An FPV camera sits in the nose of a quadcopter, in a bay 40 mm high, and must tilt from level to 30° up. A holder on each side carries it. The datum is the tilt axis at mid-height of the bay, in the middle of the camera.

- Camera: 28 mm wide. Each side has two M2 holes tapped 5 mm deep, one on the axis and one 9 mm behind it, 15° above the horizontal when level.
- Frame: a round post, 6 mm across and as high as the bay, stands 25 mm to each side and 5 mm ahead of the axis. The top of the bay is open during assembly.
- M2 x 6 screws with 0.3 mm washers are to be used.
- The setting must hold against vibration and stop at both ends.
- One design should serve both sides. 400 a year.

One screw can be the pivot and the other both clamp and stop. The holder is a cheek, 2.5 mm thick, flat against the camera. It has a 2.2 mm hole on the axis and an arc slot at 9 mm radius. The slot runs from 15° above to 15° below the horizontal, so the second screw meets its ends at level and at 30° up. Tightening the screws clamps the cheek. With the washer, 3.2 mm of each screw remains in the camera.

Two rings, 4 mm high before sanding and with 6.2 mm bores, slide down over the post. They sit at the top and bottom of the cheek, which must fill the 40 mm bay so that it can't move up or down. Sintering can leave it about 0.3 mm out either way: of cheeks made 40 mm high, a short one would rattle and a tall one would hold the roof off the post. So it is made 40.4 mm high, comes out at 40.1 to 40.7 mm, and has both ends sanded alike until it is flush with the post. A 6.2 mm drill is run through the rings, as their bores may come out tight.

Everything is symmetrical about mid-height, so the same piece turned over fits the other side. Cheek, slot and offset rings in one piece suit sintered PA12 powder: it needs no mould at 400 a year. But nylon creeps under the washers and the clamp slackens a little, so every screw is set with removable thread lock, put on afresh whenever the tilt is changed.

The part in FreeCAD (millimetres):

```python
"""Camera holder."""

import math

import FreeCAD as App
import Part
from FreeCAD import Vector

M2_CLEAR = 2.2
BAY_H = 40
POST_D = 6
NOSE_POST = (25, -98)
CAMERA_Y = -93
CAMERA_W = 28
TILT = 30
TILT_SLOT_R = 9
HOLDER_T = 2.5
HOLDER_H = BAY_H + 0.4  # both ends are sanded alike, down to BAY_H
CLIP_D = 9
CLIP_H = 4


def make_tilt_slot(x):
    """A curved slot about the tilt axis, through the cheek that starts at x."""
    def polar(radius, angle):
        return Vector(x, radius * math.cos(angle), radius * math.sin(angle))

    half, r = math.radians(TILT / 2), M2_CLEAR / 2
    inner, outer = TILT_SLOT_R - r, TILT_SLOT_R + r
    top = polar(TILT_SLOT_R, half) + Vector(0, -math.sin(half), math.cos(half)) * r
    bottom = Vector(top.x, top.y, -top.z)
    edges = [
        Part.Arc(polar(outer, -half), polar(outer, 0), polar(outer, half)).toShape(),
        Part.Arc(polar(outer, half), top, polar(inner, half)).toShape(),
        Part.Arc(polar(inner, half), polar(inner, 0), polar(inner, -half)).toShape(),
        Part.Arc(polar(inner, -half), bottom, polar(outer, -half)).toShape(),
    ]
    return Part.Face(Part.Wire(edges)).extrude(Vector(HOLDER_T, 0, 0))


def make_clip(x, post, z):
    """A closed ring for the post, with an arm that reaches back to x."""
    px, py = post
    r, w = CLIP_D / 2, 6 / 2
    joint = px - math.sqrt(r**2 - w**2)
    a, b = Vector(x, py - w, z), Vector(joint, py - w, z)
    c, d = Vector(joint, py + w, z), Vector(x, py + w, z)
    edges = [
        Part.makeLine(a, b),
        Part.Arc(b, Vector(px + r, py, z), c).toShape(),
        Part.makeLine(c, d),
        Part.makeLine(d, a),
    ]
    clip = Part.Face(Part.Wire(edges)).extrude(Vector(0, 0, CLIP_H))
    return clip.cut(Part.makeCylinder(POST_D / 2 + 0.1, CLIP_H + 2, Vector(px, py, z - 1)))


def make_camera_holder():
    """A cheek beside the camera, with two closed rings for the post; the origin is on the tilt axis, and -y is ahead."""
    cheek, post = CAMERA_W / 2, (NOSE_POST[0], NOSE_POST[1] - CAMERA_Y)
    corners = [(-8, -HOLDER_H / 2), (2, -HOLDER_H / 2), (14, -8), (14, 8), (2, HOLDER_H / 2), (-8, HOLDER_H / 2)]
    points = [Vector(cheek, y, z) for y, z in corners]
    holder = Part.Face(Part.makePolygon(points + points[:1])).extrude(Vector(HOLDER_T, 0, 0))

    # the two rear corners, along x
    rear = [
        e for e in holder.Edges
        if abs(e.CenterOfMass.x - cheek - HOLDER_T / 2) < 1e-4 and abs(e.CenterOfMass.y - 14) < 1e-4
    ]
    holder = holder.makeFillet(4, rear)

    hole = Part.makeCylinder(M2_CLEAR / 2, HOLDER_T + 2, Vector(cheek - 1, 0, 0), Vector(1, 0, 0))
    holder = holder.cut(hole).cut(make_tilt_slot(cheek))

    for z in (-HOLDER_H / 2, HOLDER_H / 2 - CLIP_H):
        holder = holder.fuse(make_clip(cheek, post, z))
    return holder.removeSplitter()


result = make_camera_holder()
Part.show(result)
```
